A soft carrying strap on top of a steel case is moulded round a spring strip, and at each end a cap must hide the ends, hold them down against up to 180 N of upward pull, and let them slide. Measured from the axis of the M4 fixing screw (head 7 mm across) and from the case's top: a spacer 6 across and 4 high stands round the screw; the strip, 14 wide with its upper face at 1.8, ends 14 mm behind the axis; the strap, 20 wide and 4.6 high, ends 6 mm in front of it and starts to curve upward 12.6 mm in front, its top at a radius of 18.9. When the case is lifted both slide 5 mm forward, and the strap's end must stay covered; hands touch the cap, and 20,000 a year are needed.

The cap is a shallow box, open toward the strap, stamped from 1.2 mm DC01 and nickel plated because hands touch it.

It is 6.4 high, so 5.2 is left inside and the strap's flat end slides with 0.6 to spare. At the mouth, 3.4 mm into its curve, the strap's top has risen by 3.4² / (2 × 18.9) = 0.3, so 0.3 is left there at rest; as the strap slides forward, the curve moves out of the cap. The mouth lies 16 mm in front of the screw: after the 5 mm slide, 5 mm of strap is still covered. The rear skirt's inner face is 17.8 behind the screw, clear of the strip's end.

A dimple 1.2 deep brings the top down onto the 4 mm spacer. The screw then clamps cap and spacer hard while the strip stays free, and its head sits partly sunk. The skirts stand on the case, so the rear one takes the tilt when the strap pulls up at the mouth.

A gap between side and rear skirts lets all three fold without tearing. Their lower corners are rounded to 0.8.

The model, in OpenSCAD:

```openscad
// Handle cap.

$fn = 96;
eps = 0.01;

CLEAR_4 = 4.5;
CAP_W = 24.5;
CAP_L = 35;
CAP_H = 6.4;
CAP_T = 1.2;
CAP_CORNER_R = 0.8;
CAP_SPLAY = 11;  // its side skirts lean out from that width
CAP_DROP = CAP_H - CAP_T / 2 * (1 + sin(CAP_SPLAY));
CAP_SKIRT = [for (drop = [0, CAP_DROP]) [CAP_W / 2 + drop * tan(CAP_SPLAY), CAP_H - CAP_T / 2 - drop]];
CAP_FLAT_W = CAP_W - 3 * CAP_T * tan((90 - CAP_SPLAY) / 2);
CAP_GAP = 102;  // between the caps' mouths
CAP_DIMPLE_D = 7.2;
CAP_DIMPLE_H = 1.2;
HANDLE_PITCH = 134;

t = CAP_T;
mouth = (CAP_GAP - HANDLE_PITCH) / 2;
end = mouth + CAP_L;
skirt_l = CAP_L - 2 * t;

function reversed(points) = [for (i = [len(points) - 1 : -1 : 0]) points[i]];

// A symmetric run of points, from its right half.
function both_halves(half) = concat([for (p = reversed(half)) [-p[0], p[1]]], half);

function arc(centre, r, from, to, steps = 24) =
    [for (i = [0 : steps]) let (a = from + (to - from) * i / steps) centre + r * [cos(a), sin(a)]];

// The right half of the bent strip's line, at a distance outside its middle.
function strip_side(out) = concat(
    arc([CAP_FLAT_W / 2, CAP_H - 2 * t], 1.5 * t + out, 90, CAP_SPLAY),
    [CAP_SKIRT[1] + out * [cos(CAP_SPLAY), sin(CAP_SPLAY)]]
);

// The edge of the bent strip, t thick.
module strip_section() {
    polygon(concat(both_halves(strip_side(t / 2)), reversed(both_halves(strip_side(-t / 2)))));
}

// What rounding takes off a square corner at the origin.
module corner_waste(r) {
    difference() {
        translate([-eps, -eps]) square(r + eps);
        translate([r, r]) circle(r);
    }
}

// A square fold and its flange, down from the outside corner; the inside radius is t.
module fold_section(height, t) {
    outer = 2 * t;
    polygon(concat(
        arc([-outer, -outer], outer, 90, 0),
        [[0, -height], [-t, -height]],
        arc([-outer, -outer], t, 0, 90),
        [[-outer - eps, -t], [-outer - eps, 0]]
    ));
}

// One side of a round emboss, with walls at 45 degrees.
module emboss_cone(d, h) {
    cylinder(h = h + eps, r1 = d / 2, r2 = d / 2 + h + eps);
}

module bent_strip() {
    difference() {
        translate([0, mouth + skirt_l, 0])
            rotate([90, 0, 0])
                linear_extrude(skirt_l) strip_section();

        // rounded skirt corners
        for (side = [0, 1], far = [0, 1])
            mirror([side, 0, 0])
                translate([CAP_SKIRT[1][0], mouth + far * skirt_l, CAP_SKIRT[1][1]])
                    rotate([0, -CAP_SPLAY, 0])
                        mirror([0, far, 0])
                            rotate([90, 0, 90])
                                linear_extrude(t + 2 * eps, center = true) corner_waste(CAP_CORNER_R);
    }
}

difference() {
    union() {
        bent_strip();

        translate([0, end, CAP_H])
            rotate([90, 0, 90])
                linear_extrude(CAP_FLAT_W, center = true) fold_section(CAP_H, t);

        // the end skirt widens under its bend
        translate([0, end, 0])
            rotate([90, 0, 0])
                linear_extrude(t)
                    offset(r = CAP_CORNER_R) offset(delta = -CAP_CORNER_R)
                        translate([-CAP_W / 2, 0]) square([CAP_W, CAP_H - 2 * t]);

        translate([0, 0, CAP_H - t - CAP_DIMPLE_H]) emboss_cone(CAP_DIMPLE_D, CAP_DIMPLE_H);
    }
    translate([0, 0, CAP_H - CAP_DIMPLE_H]) emboss_cone(CAP_DIMPLE_D, CAP_DIMPLE_H);
    cylinder(h = CAP_H + eps, d = CLEAR_4);
}
```
